- Job: carry a battery's current, up to 2 A, from a rivet on the cells' axis to a circuit board, and help hang the battery holder from that board.
- Datum: the cells' axis, mm.
- Board: underside 8.95 away, 1.6 thick, plated hole 1.2 in diameter, soldered on the far side.
- Rivet: shank 2.6, head 4.8. It clamps this part flat against a plastic end wall and passes a spring's push of up to 8.4 N.
- The plastic floor, from 7.15 to 8.95, has an opening 2.0 wide and 1.2 deep for this part to pass.
- The holder's rivets allow 0.3 for this part's thickness.
- The part must solder readily after months in store.
- Volume: 80,000 a year, indoor use.

A flat shape with one hole suits a compound die, which pierces and blanks it in one stroke. At 80,000 a year the die pays. The strip is brass C260, 0.3 mm thick, which conducts well enough and takes tin. Barrel tinning over a nickel undercoat of at least 2.5 µm keeps it solderable in store; without the nickel, zinc from the brass would creep through the tin and oxidise, and solder would no longer wet it well.

The eye is 7.6 mm across with a 2.7 mm hole, wider than the rivet's head, so it spreads the spring's push over the plastic wall. A 1.6 mm leg passes the floor's opening and also stops the tag turning about the rivet.

At 8.95 mm the leg steps down to a pin 0.9 mm wide. The shoulder meets the board's underside and sets the height. The pin measures 0.95 mm over its corners, so it enters the 1.2 mm hole freely, and it stands 0.8 mm out for the solder. Even if the whole length were as narrow as the pin, the resistance would be about 2.6 mΩ, or 10 mW at 2 A.

CAD program (CadQuery, mm):

```python
"""Contact tag. The eye lies on the cells' axis; the pin points along +y, through the board."""

import cadquery as cq

PCB_T = 1.6
HOLDER_FLOOR = 1.8
CELL_D = 14.3
TAG_T = 0.3
TAG_D = 7.6
TAG_LEG = 1.6
TAG_PIN = 0.9
TAG_PROUD = 0.8
TAG_CORNER = 0.15
RIVET_D = 2.6
CELL_Z = HOLDER_FLOOR + CELL_D / 2
RIVET_HOLE = RIVET_D + 0.1
TAG_SHOULDER, TAG_LENGTH = CELL_Z, CELL_Z + PCB_T + TAG_PROUD

leg = cq.Workplane("XY").box(TAG_LEG, TAG_SHOULDER, TAG_T, centered=(True, False, False))
pin = cq.Workplane("XY").box(TAG_PIN, TAG_LENGTH, TAG_T, centered=(True, False, False))

tag = (
    cq.Workplane("XY")
    .circle(TAG_D / 2)
    .extrude(TAG_T)
    .union(leg)
    .union(pin)
    .edges("|Z")
    .filter(lambda e: e.Center().y > 1)
    .fillet(TAG_CORNER)
    .faces(">Z")
    .workplane(origin=(0, 0, TAG_T))
    .hole(RIVET_HOLE)
)

result = tag
```
